- Holds an encoder's spring plate to the end casting of a motor. A fitter turns it to set the encoder's angle, then clamps it.
- Datum: floor of the casting's round register, 72 across and 1 deep.
- Three clips at radius 39.5 press down at 3 mm above the floor, and reach in to radius 34.3.
- The spring plate, 39 by 61 without its lugs and 0.3 thick, lies 6 mm above the floor. It is fixed by two M3 x 5 screws at 30 mm either side of the axis, on lugs 7 across. The rest of it must move freely.
- Two screw heads under the plate reach out to radius 22; the shaft, 20 across, passes through the middle.
- Load: the encoder's small drag torque. Dry, up to 100 °C.
- 3,000 a year.

The fitter must turn this ring by hand without losing centre, so it is a turned part with a close lip: 71.92 in the 72 register. I cut it from 6061 tube, since the middle is open anyway.

The lip is 3 thick, level with the clips. Above it the body is 68 across, just inside the clips' reach, so the ring can turn through any angle before they are tightened. The 52 mm bore clears the screw heads under the plate by about 4 mm.

Only the two lugs may touch. The top is therefore milled down to 5 mm, leaving two pads 7 wide at the full 6. That gives the rest of the spring plate 1 mm of air. Each pad is tapped M3 right through.

CAD program (CadQuery, mm):

```python
"""Encoder ring. Its lip lies in the bell's register; two pads carry the flexure"""

import cadquery as cq

REGISTER_D = 72
RING_BODY_D, RING_BORE, RING_LIP_T, RING_BODY_T, RING_H, RING_PAD_W = 68, 52, 3, 5, 6, 7
RING_LIP_D, RING_EDGE = REGISTER_D - 0.08, 0.3
RING_SCREW_R = 30

lip, body, bore = RING_LIP_D / 2, RING_BODY_D / 2, RING_BORE / 2
ring = (
    cq.Workplane("XZ")
    .polyline([
        (bore, 0), (lip - RING_EDGE, 0), (lip, RING_EDGE), (lip, RING_LIP_T),
        (body, RING_LIP_T), (body, RING_H), (bore, RING_H),
    ])
    .close()
    .revolve(360, (0, 0, 0), (0, 1, 0))
)
ring = ring.cut(
    cq.Workplane("XY", origin=(0, 0, RING_BODY_T))
    .pushPoints([(s * (RING_PAD_W + REGISTER_D) / 2, 0) for s in (1, -1)])
    .rect(REGISTER_D, REGISTER_D)
    .extrude(RING_H)
)
ring = (
    ring.copyWorkplane(cq.Workplane("XY", origin=(0, 0, RING_H)))
    .pushPoints([(0, RING_SCREW_R), (0, -RING_SCREW_R)])
    .hole(2 * 1.5)
)

result = ring
```
